This part joins a heavy robot's forearm to the reducer that rolls its wrist. Distances run back from the reducer's mounting face.

- Reducer: spigot Ø176, 32 mm long. Ten M10 screws on Ø200, drawn to 28 kN each, pass through this part into the forearm.
- Screw heads on the reducer's carrier turn within Ø144, out to 37 mm.
- A Ø75 shaft reaches back to 62 mm and turns at 3,000 rpm. A 75 × 95 × 10 lip seal on it must keep oil on the reducer's side.
- Forearm: Ø230 face at 105 mm, with a centring bore Ø170, 6 mm deep.
- An 8 mm dowel on Ø200 clocks each joint, midway between two screws. The spigots alone centre.
- Oil is filled and drained in place.
- Load: 1,600 Nm of torque; 3,000 Nm of bending in a hard stop.
- Splash water. 1,200 a year.

A short thick ring with a wall inside does both jobs: it carries the wrist and closes the oil room. It is sand cast in A356-T6 and then machined, which keeps weight off the end of the arm.

The outside is Ø230, flush with the forearm. Bending gives only about 4 MPa in the ring beside the Ø176 bore, so the screws and seats set the section. Ten screws hold 10 × 28 kN × 0.15 × 0.1 m = 4,200 Nm by friction, against 1,600 Nm.

The wall runs from 48 to 62 mm, which leaves 11 mm to the turning screw heads. The seal sits in a Ø95 seat against a 4 mm shoulder. Two M10 × 1 holes, opposite each other at 41 mm, fill and drain the room.

A Ø169.94 spigot, 5 mm long, centres the ring in the forearm. The rear dowel enters a slot with 0.5 mm of radial room each way, so it cannot fight that spigot.

The model, in build123d:

```python
"""Wrist root."""

from math import cos, dist, radians, sin, tan
from typing import NamedTuple
from build123d import *

X, Y, Z, ORIGIN = Vector(1, 0, 0), Vector(0, 1, 0), Vector(0, 0, 1), Vector(0, 0, 0)
ARM_LENGTH = 1000
PLAY = 0.06
PITCH = {3: 0.5, 4: 0.7, 5: 0.8, 6: 1, 8: 1.25, 10: 1.5, 12: 1.75, 16: 2, 20: 2.5}
CLEAR = {3: 3.4, 4: 4.5, 5: 5.5, 6: 6.6, 8: 9, 10: 11, 12: 13.5, 16: 17.5, 20: 22}
DRILL_POINT = 140
DOWELS = {8: 20, 12: 28}
DOWEL_FLOAT = 0.5  # a clocking dowel's room in its slot, toward the pilot and away from it
ARM_NOSE_X = -487
ARM_NOSE_D = 230
ROOT_X = (408, ARM_LENGTH + ARM_NOSE_X)


class Reducer(NamedTuple):
    """A cycloidal reducer. z = 0 is the case's mounting face, +z the output side. Bolt circles: diameter, count, thread."""
    name: str
    ratio: int
    spigot: tuple
    flange: tuple
    barrel: tuple
    bore: float
    output: tuple
    case_bolts: tuple
    out_bolts: tuple
    input_d: float
    kg: float
    sunk: float = 0


A4_GEAR = Reducer("hollow cycloidal reducer size 45, 117:1, 1000 Nm", 117, (176, 32), (220, 47), (220, 47), 156, (180, 75), (200, 10, 10), (128, 8, 10), 75, 15)
A6_GEAR = Reducer("cycloidal reducer size 25, 72:1, 450 Nm", 72, (146, 33), (182, 32), (182, 32), 126, (124, 25), (164, 9, 8), (80, 12, 8), 44, 6, 12)
A4_SEAL = (75, 95, 10)


class Holes(NamedTuple):
    """Drilled holes: their mouths and direction. kind: drill, tap or ream. sink: a counterbore's diameter and depth."""
    at: list
    into: Vector
    d: float
    depth: float
    kind: str = "drill"
    through: bool = False
    sink: tuple = ()
    fine: float = 0
    point: float = DRILL_POINT

    @property
    def pitch(self):
        return self.fine or PITCH[self.d]

    @property
    def drill(self):
        return round({"drill": self.d, "ream": self.d - (0.2 if self.d <= 13 else 0.5)}.get(self.kind) or self.d - self.pitch + 0.01, 1)

    @property
    def drilled(self):
        return self.depth + (2 * self.pitch if self.kind == "tap" and not self.through else 0)


class Seat(NamedTuple):
    """A bored or circle-milled seat with its lead-in; rough is the diameter that is open before the cut, cone the lead-in's whole angle."""
    at: Vector
    into: Vector
    d: float
    depth: float
    rough: float = 0
    lead: float = 1
    cone: float = 90


def polar(r, angle):
    return r * cos(radians(angle)), r * sin(radians(angle))


def facing(at, way):
    return Plane(at, x_dir=Y if abs(way.X) > 0.9 else X if abs(way.X) < 1e-9 else Z.cross(way), z_dir=way)


def circle_of(at, way, pcd, count, first=None):
    first = 180 / count if first is None else first
    return [facing(at, way).from_local_coords(polar(pcd / 2, first + k * 360 / count)) for k in range(count)]


def oil_hole(at, into, wall):
    """M10 x 1 for a taper plug to DIN 906"""
    return Holes([at], into, 10, wall, "tap", True, fine=1)


def dowel_hole(at, into, d=8):
    """Takes half of a dowel"""
    return Holes([at], into, d, DOWELS[d] / 2 + 1.5, "ream")


def case_dowel(gear, seat, into):
    """The dowel that clocks a reducer's case, midway between two screws. seat: the reducer's own plane."""
    pcd, count, _ = gear.case_bolts
    return dowel_hole(seat.from_local_coords(polar(pcd / 2, first_screw(gear) + 540 / count)), seat.z_dir * into)


def dowel_slot(hole):
    """Draws a dowel hole out along its radius from the z axis, so that the pilot alone centres and the dowel only clocks"""
    at, r = hole.at[0], hole.d / 2
    prism(oblong(-r - DOWEL_FLOAT, r + DOWEL_FLOAT, -r, r, r), Plane(at, x_dir=(at.X, at.Y, 0), z_dir=hole.into), hole.depth, mode=Mode.SUBTRACT)


def first_screw(gear):
    return 0 if gear in (A4_GEAR, A6_GEAR) else 180 / gear.case_bolts[1]


def rounded_path(corners):
    """A closed outline through corners (x, y) or (x, y, radius), as runs (from, to, radius): 0 straight, positive turning left."""
    turns = []
    for before, here, after in zip(corners[-1:] + corners[:-1], corners, corners[1:] + corners[:1]):
        p, r = Vector(*here[:2]), here[2] if len(here) > 2 else 0
        a, b = (Vector(*before[:2]) - p).normalized(), (Vector(*after[:2]) - p).normalized()
        back = r / tan(radians(a.get_angle(b)) / 2)
        turns.append((tuple(p + a * back)[:2], tuple(p + b * back)[:2], r if a.cross(b).Z < 0 else -r))
    runs = [run for turn, then in zip(turns, turns[1:] + turns[:1]) for run in (turn, (turn[1], then[0], 0))]
    return [run for run in runs if dist(run[0], run[1]) > 1e-6]


def outline(corners):
    with BuildSketch() as sketch:
        with BuildLine():
            for a, b, r in rounded_path(corners):
                RadiusArc(a, b, -r) if r else Line(a, b)
        make_face()
    return sketch.sketch


def oblong(x0, x1, y0, y1, r=0):
    return [(x0, y0, r), (x1, y0, r), (x1, y1, r), (x0, y1, r)]


def chamfered(profile):
    """A lathe profile of (diameter, z) or (diameter, z, chamfer) as plain (radius, z) points."""
    points = [Vector(c[0] / 2, c[1]) for c in profile]
    out = []
    for k, (corner, p) in enumerate(zip(profile, points)):
        out += [p + (q - p).normalized() * corner[2] for q in (points[k - 1], points[(k + 1) % len(points)])] if len(corner) > 2 else [p]
    return [(p.X, p.Y) for p in out]


def turn(profile, plane=Plane.XY, mode=Mode.ADD):
    section = Plane(plane.origin, x_dir=plane.x_dir, z_dir=-plane.y_dir)
    revolve(section * outline(chamfered(profile)), Axis(plane.origin, plane.z_dir), mode=mode)


def tube(bore, d, z0, z1):
    return [(bore, z0), (d, z0), (d, z1), (bore, z1)]


def prism(shape, plane, amount, taper=0.0, mode=Mode.ADD):
    """Extrudes corners or a sketch from a plane, either way, narrowing by the taper."""
    for face in (plane * (outline(shape) if isinstance(shape, list) else shape)).faces():
        way = plane.z_dir * (1 if amount > 0 else -1)
        extrude(face if face.normal_at().dot(way) > 0 else -face, abs(amount), taper=taper, mode=mode)


def cutter(cut):
    """What one hole or seat takes away, along +z from its mouth."""
    if isinstance(cut, Seat):
        steps = [(cut.d + 2 * cut.lead, 0)] * bool(cut.lead) + [(cut.d, cut.lead / tan(radians(cut.cone / 2))), (cut.d, cut.depth), (0, cut.depth)]
    else:
        steps = [(cut.sink[0], 0), cut.sink, (cut.d, cut.sink[1])] if cut.sink else [(cut.d, 0)]
        steps += [(cut.d, cut.depth)] + [(cut.drill, z) for z in sorted({cut.depth, cut.drilled})] * (cut.kind != "drill" and not cut.through)
        steps += [(0, cut.drilled + (not cut.through) * cut.drill / 2 * tan(radians(90 - cut.point / 2)))]
    with BuildPart() as part:
        turn([(0, 0), *steps])
    return part.part


def machine(cuts):
    for cut in cuts.values():
        shape = cutter(cut)
        with Locations(*(facing(at, cut.into) for at in ([cut.at] if isinstance(cut, Seat) else cut.at))):
            add(shape, mode=Mode.SUBTRACT)


ROOT_SPIGOT = (170, 5)
ROOT_LONG, ROOT_BORE, ROOT_WALL, ROOT_EYE = ROOT_X[1] - ROOT_X[0], 156, (48, 62), 85  # the wall and its seal close A4's oil room
ROOT = [(A4_GEAR.spigot[0], 0, 1), (ARM_NOSE_D, 0, 3), (ARM_NOSE_D, ROOT_LONG, 1), (ROOT_SPIGOT[0] - PLAY, ROOT_LONG), (ROOT_SPIGOT[0] - PLAY, ROOT_LONG + ROOT_SPIGOT[1], 1),
        (ROOT_BORE, ROOT_LONG + ROOT_SPIGOT[1]), (ROOT_BORE, ROOT_WALL[1]), (ROOT_EYE, ROOT_WALL[1]), (ROOT_EYE, ROOT_WALL[0] + A4_SEAL[2]), (A4_SEAL[1], ROOT_WALL[0] + A4_SEAL[2]),
        (A4_SEAL[1], ROOT_WALL[0], 1), (ROOT_BORE, ROOT_WALL[0]), (ROOT_BORE, A4_GEAR.spigot[1] + 2), (A4_GEAR.spigot[0], A4_GEAR.spigot[1] + 2)]
ROOT_SEAM = (ARM_NOSE_D - 2, ARM_NOSE_D + 1, ROOT_LONG - 12, ROOT_LONG - 10)
ROOT_DOWEL = case_dowel(A4_GEAR, facing(Z * ROOT_LONG, -Z), 1)  # it clocks the wrist on the arm
ROOT_CUTS = {
    "screw holes": Holes(circle_of(ORIGIN, Z, *A4_GEAR.case_bolts[:2], 0), Z, CLEAR[10], ROOT_LONG, through=True),
    "case dowel": case_dowel(A4_GEAR, facing(ORIGIN, -Z), -1),
    **{name: oil_hole(Vector(0, way * ARM_NOSE_D / 2, ROOT_WALL[0] - 7), -Y * way, (ARM_NOSE_D - ROOT_BORE) / 2 + 1) for name, way in (("oil filler", 1), ("oil drain", -1))},
}

with BuildPart() as part:
    turn(ROOT)
    turn(tube(*ROOT_SEAM), mode=Mode.SUBTRACT)
    machine(ROOT_CUTS)
    dowel_slot(ROOT_DOWEL)

result = part.part
```
